- Turns a 2.4 mm stainless wire rope through about 41° where it leaves a reel.
- Datum: the sheave's axis and middle plane.
- Side plates: 23 mm apart.
- Pin: 6.35 mm, with two flanged bushes pressed into the sheave from its ends. Each is 9.56 mm outside and 7.9 mm long, under a flange 1.6 mm thick.
- Rope: comes from a drum 106 mm away and wanders there up to 8.3 mm off the middle plane.
- Keeper pin: 6.35 mm across, centre 24.4 mm from the axis. A slack rope must not pass between it and the rim.
- Tread: at least 12 rope diameters.
- Load: rope pull up to 267 N.
- Salt water, no maintenance.
- 3,000 a year.

Rope life asks for a large tread, while the keeper pin limits the rim. With a 40 mm rim the gap to the keeper is 24.4 - 20 - 3.2 = 1.2 mm, half the rope's thickness. The tread is 31.6 mm, 13 times the rope.

The rope arrives up to 4.5° off the middle plane. The groove is therefore wide and shallow: one arc of about 8.8 mm radius, 15 mm wide at the rim, so the rope slides towards the middle and finds no corner.

The body is 19 mm wide. With both bush flanges that makes 22.2 mm, and leaves 0.8 mm of side play between the plates. The bore is 9.525 mm, a light press for the bushes.

I turn it from stainless 316 bar, whose molybdenum resists pitting in salt water, and which doesn't set up a rusting pair with the stainless rope. Stainless 303 would cut faster and pair with the rope as well, but the sulphur that makes it cut freely also starts pits, and a pitted tread wears the rope. The two outer edges are chamfered 0.4 mm. Those of the groove and the bore are drawn sharp, and must be broken by about 0.2 mm, for the slack rope and for pressing in the bushes.

The model, in FreeCAD:

```python
"""Sheave, turned from stainless 316 bar."""

import FreeCAD as App
import Part
from FreeCAD import Vector

SHEAVE_D, SHEAVE_W, TREAD_D, GROOVE_W, SHEAVE_BORE = 40, 19, 31.6, 15, 9.525
CHAMFER = 0.4

groove = Part.Arc(
    Vector(SHEAVE_D / 2, 0, GROOVE_W / 2),
    Vector(TREAD_D / 2, 0, 0),
    Vector(SHEAVE_D / 2, 0, -GROOVE_W / 2),
).toShape()

outline = Part.makePolygon([
    Vector(SHEAVE_D / 2, 0, -GROOVE_W / 2),
    Vector(SHEAVE_D / 2, 0, -SHEAVE_W / 2 + CHAMFER),
    Vector(SHEAVE_D / 2 - CHAMFER, 0, -SHEAVE_W / 2),
    Vector(SHEAVE_BORE / 2, 0, -SHEAVE_W / 2),
    Vector(SHEAVE_BORE / 2, 0, SHEAVE_W / 2),
    Vector(SHEAVE_D / 2 - CHAMFER, 0, SHEAVE_W / 2),
    Vector(SHEAVE_D / 2, 0, SHEAVE_W / 2 - CHAMFER),
    Vector(SHEAVE_D / 2, 0, GROOVE_W / 2),
])

section = Part.Face(Part.Wire(outline.Edges + [groove]))
result = section.revolve(Vector(0, 0, 0), Vector(0, 0, 1), 360)
Part.show(result)
```
